Subject: the piece that joins a caster wheel to its swivel stem, under the tail of a robotic mower.

Heights are from the dock's floor and x from the swivel axis. The wheel is 60 mm across and 28 mm wide, centred at x = −17, z = 35, on a 6 mm pin. The stem is 8 mm stainless steel. It reaches down to z = 67 and has a 12 mm collar whose underside is at z = 84. A knurl covers most of the length between. Stem and fork must never separate, since the mower is often lifted with the caster hanging. The body of the mower starts above the collar.

As the worst case, take the mower's whole weight, 54 N, on this wheel. Grass and mud wrap round it, and it is always wet. We need 30,000 a year.

The 54 N acts 17 mm behind the stem, which makes 920 N·mm. The part stays wet and must grip a knurled stem for good. I mould it in glass-filled PP directly round the stem, so the plastic fills the knurl (left undrawn) and nothing has to be pressed or glued.

The neck round the stem is 15 mm across and rises to the collar at z = 84. Even without the steel inside, it would see only about 3 MPa. A 2 mm gusset behind it leads the load into the crown.

Two 3 mm legs run back and down to the pin. They stand 29 mm apart at the pin, which leaves 0.5 mm on each side of the wheel. The crown clears the tread by 3.5 mm. The pin's holes are 6.15 mm, formed by two slides. Both faces of each leg lean the same way for draft, so the legs keep their thickness.

The model, in FreeCAD:

```python
"""Fork."""

import math
import FreeCAD as App
import Part
from FreeCAD import Vector

TRAIL = 17
CASTER_R = 30
CASTER_W = 28
CASTER_STEM = 8
CASTER_PIN = 6
FORK_Z = 70
COLLAR_Z = 84
PLATE_Z = 5


def rect(length, width, z):
    x, y = length / 2, width / 2
    return Part.makePolygon([Vector(-x, -y, z), Vector(x, -y, z), Vector(x, y, z), Vector(-x, y, z), Vector(-x, -y, z)])


def slope(angle):
    return math.tan(math.radians(angle))


def outline(corners, y=0.0):
    """A closed wire of lines and arcs through convex corners (x, z, radius)."""
    points, count = [Vector(c[0], y, c[1]) for c in corners], len(corners)
    ways = [(points[(i + 1) % count] - points[i]).normalize() for i in range(count)]
    turns = [ways[i - 1].getAngle(ways[i]) for i in range(count)]
    legs = [c[2] * math.tan(t / 2) for c, t in zip(corners, turns)]
    fits = [0.97 * (points[(i + 1) % count] - points[i]).Length / max(legs[i] + legs[(i + 1) % count], 1e-9) for i in range(count)]
    legs = [leg * min(1, fits[i - 1], fits[i]) for i, leg in enumerate(legs)]
    edges = []
    for i, p in enumerate(points):
        k = (i + 1) % count
        start, end = p - ways[i - 1] * legs[i], p + ways[i] * legs[i]
        if legs[i]:
            radius = legs[i] / math.tan(turns[i] / 2)
            inward = (ways[i] - ways[i - 1]).normalize()
            middle = p + inward * (radius / math.cos(turns[i] / 2) - radius)
            edges.append(Part.Arc(start, middle, end).toShape())
        edges.append(Part.LineSegment(end, points[k] - ways[k - 1] * legs[k]).toShape())
    return Part.Wire(edges)


def prism(length, width, z0, z1, draft):
    """A block centred on the z axis that narrows from z0 toward z1 by its draft."""
    inset = 2 * (z1 - z0) * slope(draft)
    return Part.makeLoft([rect(length, width, z0), rect(length - inset, width - inset, z1)], True, True)


def across(corners, half=200):
    """A side outline (x, z, radius), run across the whole width."""
    return Part.Face(outline(corners, -half)).extrude(Vector(0, 2 * half, 0))


def post(z0, z1, d, draft=0.7):
    """A round post, d across at its end z1 and thicker toward z0 by its draft."""
    high = z1 - z0
    return Part.makeCone(d / 2 + high * slope(draft), d / 2, high, Vector(0, 0, z0))


def rib(length, z0, z1, t=1.5, draft=0.7):
    """A rib along x, t thick at its edge z1."""
    return prism(length, t + 2 * (z1 - z0) * slope(draft), z0, z1, draft)


CASTER_Z = PLATE_Z + CASTER_R
FORK_GAP, FORK_LEG = CASTER_W / 2 + 0.6, 3
FORK_SIDE = [(-TRAIL - 8.5, CASTER_Z - 8, 7), (-TRAIL + 3, CASTER_Z - 8, 7), (12, FORK_Z - 2, 0), (11.9, FORK_Z + 2, 0), (-19, FORK_Z + 2, 4)]


def fork_gap():
    return prism(120, 2 * FORK_GAP, CASTER_Z - 9, FORK_Z - 1.5, 0.6)


fork = across(FORK_SIDE).common(prism(80, 2 * (FORK_GAP + FORK_LEG), CASTER_Z - 9, FORK_Z + 3, 0.6))
fork = fork.cut(fork_gap())
fork = fork.fuse(post(FORK_Z, COLLAR_Z, 15)).removeSplitter()

gusset = across([(-5, FORK_Z, 0), (-17, FORK_Z, 0), (-17, FORK_Z + 2.5, 0), (-5, COLLAR_Z - 1, 0)], 2)
fork = fork.fuse(gusset.common(rib(40, FORK_Z, COLLAR_Z, 2))).removeSplitter()

stem_hole = Part.makeCylinder(CASTER_STEM / 2, COLLAR_Z - FORK_Z + 4, Vector(0, 0, FORK_Z - 3))
pin_hole = Part.makeCylinder((CASTER_PIN + 0.15) / 2, 50, Vector(-TRAIL, -25, CASTER_Z), Vector(0, 1, 0))
fork = fork.cut(stem_hole).cut(pin_hole)

result = fork
Part.show(result)
```
